The free rear wheel of a robot's track needs a centre that holds its bearings and its two rim discs.
- Bearings: two 685 (5 x 11 x 5 mm), as far apart as the wheel's width allows, pressed in by their outer rings. The inner rings must stay free.
- Discs: two, each 2 mm thick with a 13.2 mm hole, inner faces 18 mm apart, clamped by pillars of the same length.
- Pillar screws: 3.4 mm holes on a 10 mm radius, so the middle must clear 4.7 mm hexagon pillars there.
- Load: 31 N in normal driving, 94 N when the track stalls, midway between the discs.
- 2,000 a year.

Both discs and both bearings must share one axis, which makes this a lathe part. It is turned from 6061-T6, with one bearing seat bored in each chucking.

The hub is 22 mm long: 18 mm between shoulders plus a 2 mm spigot at each end. The shoulders match the pillars, so tightening the screws clamps the discs flat. Each 13 mm spigot centres a disc. The 14.5 mm middle stops 0.4 mm short of the pillars' flats, whose inner edges lie 7.65 mm from the axis.

The bearings sit flush with the ends, 17 mm between their centres, so each takes half the load: 47 N in a stall. Their seats are 10.988 mm, a light press on an 11 mm ring, with chamfered mouths to start them. Between them the bore drops to 9 mm, which gives each outer ring a 1 mm shoulder and stays clear of the inner ring.

The model, in CadQuery:

```python
"""Idler hub. Two bearing seats, and a spigot for each disc."""

import cadquery as cq

SHEET = 2
WHEEL_GAP = 18
BEARING_D = 11
BEARING_W = 5
HUB_D, HUB_SPIGOT_D, HUB_BORE, HUB_L = 14.5, 13, 9, WHEEL_GAP + 2 * SHEET
HUB_SEAT_D = BEARING_D - 0.012


def turned(points):
    """Half the section of a round piece, as radius and height."""
    return cq.Workplane("XZ").polyline(points).close()


seat, spigot = HUB_SEAT_D / 2, HUB_SPIGOT_D / 2
half = [(HUB_BORE / 2, BEARING_W), (seat, BEARING_W), (seat, 0.3), (seat + 0.3, 0), (spigot - 0.3, 0), (spigot, 0.3), (spigot, SHEET), (HUB_D / 2, SHEET)]
hub = turned(half + [(r, HUB_L - z) for r, z in reversed(half)]).revolve(360, (0, 0), (0, 1))

result = hub
```
